- Closes the solenoid well in the top of a lathe turret's housing. Oil splashes inside, without pressure; chips and coolant fall on it outside.
- Datum: the well's upright axis. The well is 100 mm wide.
- Seal face: 5 mm below the housing's top, with a groove from 110 to 115 mm diameter, 1.6 deep, for a 2 mm O-ring.
- Three M5 threads in that face, 64 mm out and 120° apart, one of them toward the motor.
- The housing's top is flat for 69 mm either side, 72 mm forward and 77 mm rearward. Its recess will be milled 0.5 mm larger all round than the cover.
- An eye bolt with a 25 mm collar stands 57 mm forward and 48 mm to one side.
- Nothing on the cover may stand above the housing's top, where chips would lodge.
- It comes off for service of the solenoid. Make 500 a year.

A flat plate is enough here, since the O-ring's groove is in the housing and there is no pressure. It is laser cut from 5 mm aluminium 6061-T6, which fills the recess flush and needs no tooling at 500 a year.

- The disc is 122 mm across. It covers the O-ring's groove with 3.5 mm to spare and passes the eye bolt's collar by 1 mm.
- The screws sit in three ears, 15 mm wide. A full circle round them would be 143 mm, wider than the housing's 138 mm flat top.
- The screws lie outside the O-ring, so their holes need no seals of their own.
- Countersinks of 11.2 mm sink the M5 heads into the plate, where they catch no chips. They leave 1.9 mm of metal to the ear's edge.

The part in CadQuery (millimetres):

```python
"""Top cover."""

from math import cos, radians, sin
import cadquery as cq

THIRDS = (0, 120, 240)
CLEAR = {5: 5.5}
COUNTERSINK = 11.2  # ISO 10642 M5


def polar(r, angle, about=(0, 0)):
    return about[0] + r * cos(radians(angle)), about[1] + r * sin(radians(angle))


LID_D = 122
LID_T = 5
LID_EAR = 15
LID_SCREWS = [polar(64, a) for a in THIRDS]

ears = cq.Workplane("XY").pushPoints(LID_SCREWS).circle(LID_EAR / 2).extrude(LID_T)

result = (
    cq.Workplane("XY")
    .circle(LID_D / 2)
    .extrude(LID_T)
    .union(ears)
    .copyWorkplane(cq.Workplane("XY", origin=(0, 0, LID_T)))
    .pushPoints(LID_SCREWS)
    .cskHole(CLEAR[5], COUNTERSINK, 90)
)
```
